- Closes the front of a table robot's body, as part of the battery's fire enclosure.
- Datum: table z 0, middle x 0, front is -y; mm.
- Rear shell: meets it at y 0, half width 97.5 at z 32, 87.5 at z 90, 64.5 at z 150. Four screws along y at (±84, 27), (±76, 76); the lower pair also clamps frame lugs whose front is at y -22, and the upper pair meets the rear shell at y -16.
- Base plate: half width 80.6, front y -61.6, z 3 to 6.
- Frame tongue: 32 wide, z 35 to 38, reaching y -68.
- Shoulders turn about axes at x ±56 through y -20, z 121, leaning 8° forward; 26 radius free. Outward they reach 37 from their axes and swing the arms up to 85° forward: outside x ±60, all above z 103 at the seam, falling to z 100 at y -40, stays free.
- Deck: its edge lies in a plane 13.2 above y -20, z 121, leaning 8° forward; its chest tab has a round end of radius 10.7 about z 118.
- Chest lamp: 15 across at z 88.5; its board's front at y -51, screws (±8, 73).
- Belly touch foil: 40 x 20, z 48 to 68.
- 10,000 a year; children push and grip it.

Everything here can be reached along y, so the shell is one injection moulding that pulls forward from the seam. PC-ABS in a V0 grade suits the fire enclosure and takes knocks; the wall is 2.8 mm.

The lower screw bosses end at y -22, against the frame's lugs, so two screws hold both shells and the frame. Webs tie the bosses to the side walls. Two ribs take the frame's tongue with 0.2 mm above and below it.

A long seam between two thin shells would step. Ribs at z 15 and 56 therefore reach 3.5 mm past it into the rear shell.

The shoulder openings clear a ball of 26 mm radius about each swing axis. Outside x ±60 the shell ends at z 103, falling to z 100 at y -40, so the arms can swing forward over it. A scoop with a 1.8 mm wall and 4 mm rounded edges leads into each.

The lamp's hole is 15.3 mm. Five shallow strokes mark where the belly feels a touch, and two small slots lie lower down.

CAD program (CadQuery, mm):

```python
"""Front shell."""

import math
import cadquery as cq

WALL = 2.8
THIN = 1.8
RIB = 1.5
STOUT = 3
SEAM, PLAY, DRAFT = 0.3, 0.1, 0.6
SMALL_BOSS = 4.4
SMALL_PILOT = 1.7
LARGE_BOSS = 6
LARGE_PILOT = 2.3
SERVO_HALF = 10
BODY_ROWS = [(3.2, 83.3, 64.4, 73.3, 2.1, 2.6), (7, 90.5, 71, 80.5, 2.1, 2.6), (13, 94.5, 73.5, 85, 2.1, 2.6), (21, 96.7, 75, 89, 2.1, 2.6),
             (32, 97.5, 75, 91, 2.1, 2.6), (50, 96.3, 72.3, 89.5, 2.1, 2.5), (70, 93, 67.5, 84, 2.1, 2.45), (90, 87.5, 61.3, 77, 2.1, 2.4),
             (110, 80.5, 53.7, 69.5, 2.1, 2.3), (130, 73, 45.5, 62.5, 2.1, 2.2), (150, 64.5, 37, 55.5, 2.1, 2.2)]
SKIRT_Z, SKIRT_OPENING = BODY_ROWS[0][0], (81, 62, 71)
SHELL_SCREWS = [(84, -22, 27), (76, -16, 76)]  # x, end of the front boss, z
TAB_R, TAB_Z = 10.7, 118  # the deck's chest tab
BELLY_SLOT_X, BELLY_SLOT_Z, SLOT_W, SLOT_L = 58, 25.5, 1.6, 4.6
SHELL_RIBS = {-1: (28, (15, 56)), 1: (55, (40, 92))}  # front and rear: x of the upright ribs, z of the seam ribs
RIB_DEPTH, RIB_NOSE = 5, 3.5  # a seam rib reaches into the other shell
BELLY_MARK = [(-4.4, 63), (-2.2, 64.3), (0, 64.5), (2.2, 64.3), (4.4, 63)]
CHEST_LIGHT_D, CHEST_LIGHT_Z, CHEST_BOARD_Y = 15, 88.5, -51
LIGHT_LED = 15.5  # from a light board's screws to its lamp
CHEST_SCREWS = [(x, CHEST_LIGHT_Z - LIGHT_LED) for x in (8, -8)]
WHEEL_D = 50
FLANGE_Z = WHEEL_D / 2 + SERVO_HALF
SHOULDER = cq.Location((0, -20, 121), (1, 0, 0), 8)
SWING_X = 56
POD_R = 25.4
SCOOP, SCOOP_BLEND = [(-11, 55.6, 0, 23.2), (-50, 51.5, -4.6, 26.2)], 4  # depth, centre x, centre z, radius
POCKET_FLOOR = 103.3
DECK_Z = 13.2
FAR = 400


def both(points):
    """The points and their mirror images across x = 0."""
    return [(side * p[0], *p[1:]) for p in points for side in (1, -1)]


def span(middle, half):
    return (middle - half, middle + half)


def group(shapes):
    """Several shapes on one stack, to join or cut together."""
    return cq.Workplane().newObject(list(shapes))


def block(x=(-FAR, FAR), y=(-FAR, FAR), z=(-FAR, FAR)):
    return cq.Solid.makeBox(*(abs(b - a) for a, b in (x, y, z)), cq.Vector(min(x), min(y), min(z)))


def post(d, root, tip, draft=DRAFT):
    """A drafted boss or core pin, d across at its tip."""
    way = cq.Vector(*tip) - cq.Vector(*root)
    return cq.Solid.makeCone(d / 2 + way.Length * math.tan(math.radians(draft)), d / 2, way.Length, cq.Vector(*root), way)


def pilot(d, mouth, floor):
    """The drafted hole for a thread-forming screw, d across at half its depth."""
    return post(d - (cq.Vector(*floor) - cq.Vector(*mouth)).Length * math.tan(math.radians(0.9)), mouth, floor, 0.9)


def hull(root, tip):
    """The solid with flat faces between two outlines of as many corners."""
    sides = [(root[k - 1], root[k], tip[k], tip[k - 1]) for k in range(len(root))]
    faces = [cq.Face.makeFromWires(cq.Wire.makePolygon([cq.Vector(*p) for p in corners], close=True)) for corners in (root, tip, *sides)]
    return cq.Solid.makeSolid(cq.Shell.makeShell(faces))


def rib(x, y, z, way, draft=DRAFT):
    """A drafted rib or pocket that grows along way ("+z", "-x", ...), with the given sizes at its tip."""
    k, spans = "xyz".index(way[1]), [sorted(s) for s in (x, y, z)]
    root, tip = spans[k] if way[0] == "+" else spans[k][::-1]
    (a0, a1), (b0, b1) = (s for i, s in enumerate(spans) if i != k)

    def outline(level, more):
        return [(*p[:k], level, *p[k:]) for p in ((a0 - more, b0 - more), (a1 + more, b0 - more), (a1 + more, b1 + more), (a0 - more, b1 + more))]

    return hull(outline(root, abs(tip - root) * math.tan(math.radians(draft))), outline(tip, 0))


def clipped(features, skin):
    """Bosses and ribs, ended inside the wall."""
    return [solid for feature in features for solid in feature.intersect(skin).Solids()]


def faired(rows, count):
    """Rows at even steps, on curves that pass through the given ones and never overshoot them."""
    steps = [math.hypot(b[0] - a[0], max(abs(v - u) for u, v in zip(a[1:5], b[1:5]))) for a, b in zip(rows, rows[1:])]
    rates = [[(v - u) / h for u, v in zip(a, b)] for a, b, h in zip(rows, rows[1:], steps)]
    slopes = [rates[0], *([2 * p * q / (p + q) if p * q > 0 else 0 for p, q in zip(a, b)] for a, b in zip(rates, rates[1:])), rates[-1]]
    out = []
    for i in range(count):
        s, k = i * sum(steps) / (count - 1), 0
        while k < len(steps) - 1 and s > steps[k]:
            s, k = s - steps[k], k + 1
        t, h = s / steps[k], steps[k]
        out.append([(1 + 2 * t) * (1 - t) ** 2 * a + t * (1 - t) ** 2 * h * p + t * t * (3 - 2 * t) * b + t * t * (t - 1) * h * q for a, b, p, q in zip(rows[k], rows[k + 1], slopes[k], slopes[k + 1])])
    return out


def hollowed(rows, wall, first, last):
    """The rows of the room behind a wall of even thickness, from first to last."""
    fine = faired(rows, 1500)
    places = [first, *(r[0] for r in faired(rows, 40) if first + 0.2 < r[0] < last - 0.2), last]
    out = []
    for x in places:
        near = [(r, math.sqrt(wall**2 - (r[0] - x) ** 2)) for r in fine if abs(r[0] - x) < wall]
        nearest = min(fine, key=lambda r: abs(r[0] - x))
        out.append([x, *(max(r[i] + d for r, d in near) if i % 2 else min(r[i] - d for r, d in near) for i in range(1, 5)), *nearest[5:]])
    return out


def oval(z, x0, x1, y0, y1, n_back, n_front, mid=0.0, lean=0.0, side=0):
    """A full oval at height z, widest at y = mid; n is 2 for an ellipse. Both halves lean in from mid by lean, the draft. side keeps one half."""
    x, half, edges = (x0 + x1) / 2, (x1 - x0) / 2, []
    for high, power in ((y1 - mid, n_back), (y0 - mid, n_front)):
        inward = lean * abs(high)
        turns = [k * math.pi / 240 for k in range(241)]
        rise = [abs(math.sin(t)) ** (2 / power) if 0 < k < 240 else 0 for k, t in enumerate(turns)]
        fine = [cq.Vector(x + (half - inward * r) * math.copysign(abs(math.cos(t)) ** (2 / power), math.cos(t)), mid + high * r, z) for t, r in zip(turns, rise)]
        run = [0]
        for a, b in zip(fine, fine[1:]):
            run.append(run[-1] + (b - a).Length)
        points = [fine[0]]
        for k in range(1, 12):
            s = run[-1] * k / 12
            i = next(i for i, r in enumerate(run) if r > s) - 1
            points.append(fine[i] + (fine[i + 1] - fine[i]) * ((s - run[i]) / (run[i + 1] - run[i])))
        ways = [cq.Vector(-inward, way * high, 0).normalized() * (run[-1] / 12) for way in (1, -1)]
        edges.append(cq.Edge.makeSpline([*points, fine[-1]], tangents=ways, parameters=list(range(13)), scale=False))
    if side:
        edges = [edges[side < 0], cq.Edge.makeLine(cq.Vector(x0, mid, z), cq.Vector(x1, mid, z))]
    return cq.Wire.assembleEdges(edges)


LEAN = math.tan(math.radians(1.5))


def body_skin(wall=0.0, side=0):
    rows = [(z, -half, half, -front, back, *n) for z, half, front, back, *n in BODY_ROWS]
    rows = hollowed(rows, wall, SKIRT_Z + 0.8 * wall, rows[-1][0]) if wall else rows
    mid = side * (-1 if wall else SEAM / 2)
    return cq.Solid.makeLoft([oval(*row, mid=mid, lean=LEAN, side=side) for row in faired(rows, 26)])


def skirt_opening():
    half, front, back = SKIRT_OPENING
    outline = oval(0, -half, half, -front, back, *BODY_ROWS[0][4:], lean=LEAN)
    return cq.Solid.extrudeLinear(outline, [], cq.Vector(0, 0, SKIRT_Z + 3))


def under_skirt(side):
    """The skirt's edge rises from the seam by its draft."""
    return block(z=(-20, 0)).moved(cq.Location((0, 0, SKIRT_Z + PLAY / 2), (1, 0, 0), side * 0.7))


def scoop(side, wall=0.0):
    """The funnel in front of a shoulder pod; with a wall, the room that this wall takes."""
    (y0, x0, z0, r0), (y1, x1, z1, r1) = SCOOP
    rings = [cq.Workplane(cq.Plane((side * x, y, z), (0, 0, 1), (0, 1, 0))).circle(r + wall).val()
             for y, x, z, r in ((y0 + (0 if wall else 0.2), x0, z0, r0), (y1, x1, z1, r1))]
    return cq.Solid.makeLoft(rings, True).moved(SHOULDER)


def above_deck():
    return block(z=(DECK_Z - SEAM, FAR)).moved(SHOULDER)


def chest_tab(more=0.0):
    """The U of the deck's tab, which widens a little upward."""
    r, lean = TAB_R + more, math.radians(1)
    x, z = r * math.cos(lean), TAB_Z - r * math.sin(lean)
    return (
        cq.Workplane("XZ", origin=(0, -30, 0))
        .moveTo(-x, z)
        .threePointArc((0, TAB_Z - r), (x, z))
        .lineTo(x + 25 * lean, z + 25)
        .lineTo(-x - 25 * lean, z + 25)
        .close()
        .extrude(40)
        .val()
    )


def belly_marks():
    """The five strokes that mark the belly's touch zone."""
    strokes = cq.Workplane("XZ", origin=(0, -65, 0)).pushPoints(BELLY_MARK).slot2D(SLOT_L - 0.6, 1, 90).extrude(8)
    return strokes.cut(body_skin(0.5, -1))


def shell_ribs(side):
    """The upright ribs of the front (side = -1) or rear shell, and the seam ribs, whose noses line the two shells up."""
    (rib_x, heights), toward = SHELL_RIBS[side], "+y" if side < 0 else "-y"
    upright = [rib(span(x, 0.6), (side * 35, side * 90), (12, 95 if side < 0 else 125), toward) for x in (rib_x, -rib_x)]
    seam = [rib((way * 68, way * 110), (-side * RIB_NOSE, side * 75), span(z, 0.55), toward) for z in heights for way in (1, -1)]
    other_shell = block(y=(side * 1, -side * 10)).cut(body_skin(WALL + 2 * PLAY))
    inside = body_skin(WALL + RIB_DEPTH)
    return [piece.cut(inside, other_shell) for piece in clipped(upright + seam, body_skin(WALL / 2))]


def flange_ribs(y0, y1):
    """The two ribs between which a shell takes the torso frame's tongue."""
    way = "+y" if y0 < 0 else "-y"
    return [rib(span(0, 12), (y0, y1), span(z, RIB / 2), way) for z in (FLANGE_Z - RIB / 2 - 2 * PLAY, FLANGE_Z + STOUT + RIB / 2 + 2 * PLAY)]


def pocket_side(side):
    """The opening beside a pod, through which it swings out."""
    floor = rib((side * 60, side * 110), (-70, 6), (0, 50), "+y", 1).moved(cq.Location((0, 0, POCKET_FLOOR), (1, 0, 0), 3.5))
    gap = block((side * 38, side * 70), (SCOOP[0][0] - 0.5, 25), (-12, 20)).moved(SHOULDER)
    ball = cq.Workplane(cq.Plane((side * SWING_X, 0, 0), (0, 0, 1), (0, 1, 0))).sphere(POD_R + 0.6).val().moved(SHOULDER)
    return [floor, gap, ball]


def on_scoop_rim(edge):
    middle = edge.positionAt(0.5)
    return middle.y < -50 and middle.z > 80 and 20 < abs(middle.x)


room = cq.Workplane(obj=body_skin(WALL, -1)).cut(group(scoop(side, THIN) for side in (1, -1)))

shell = cq.Workplane(obj=body_skin(0, -1)).cut(group(scoop(side) for side in (1, -1)))
shell = shell.edges().filter(on_scoop_rim).fillet(SCOOP_BLEND)
shell = shell.cut(room)
shell = shell.union(group(piece.cut(scoop(1, THIN / 2), scoop(-1, THIN / 2)) for piece in shell_ribs(-1)))

bosses = [post(LARGE_BOSS, (x, -60, z), (x, y, z)) for x, y, z in both(SHELL_SCREWS)]
webs = [rib((x + math.copysign(2, x), math.copysign(100, x)), (-60, y - 1), span(z, RIB / 2 - 0.1), "+y") for x, y, z in both(SHELL_SCREWS)]
light_bosses = [post(SMALL_BOSS, (x, -70, z), (x, CHEST_BOARD_Y, z)) for x, z in CHEST_SCREWS]
shell = shell.union(group(clipped([*bosses, *webs, *light_bosses, *flange_ribs(-80, -64)], body_skin(WALL / 2))))
shell = shell.cut(group(post(LARGE_PILOT - 0.3, (x, y, z), (x, y - 17, z)) for x, y, z in both(SHELL_SCREWS)))
shell = shell.cut(group(pilot(SMALL_PILOT, (x, CHEST_BOARD_Y, z), (x, CHEST_BOARD_Y - 10, z)) for x, z in CHEST_SCREWS))

shell = shell.cut(group([*pocket_side(1), *pocket_side(-1), above_deck(), chest_tab(SEAM), under_skirt(-1)]))
shell = shell.cut(skirt_opening())
shell = shell.cut(cq.Workplane("XZ", origin=(0, -50, CHEST_LIGHT_Z)).circle((CHEST_LIGHT_D + 3 * PLAY) / 2).extrude(20))
shell = shell.cut(
    cq.Workplane("XZ", origin=(0, -58, BELLY_SLOT_Z))
    .pushPoints([(BELLY_SLOT_X, 0), (-BELLY_SLOT_X, 0)])
    .slot2D(SLOT_L, SLOT_W, 90)
    .extrude(15)
)
shell = shell.cut(belly_marks())

result = shell
```
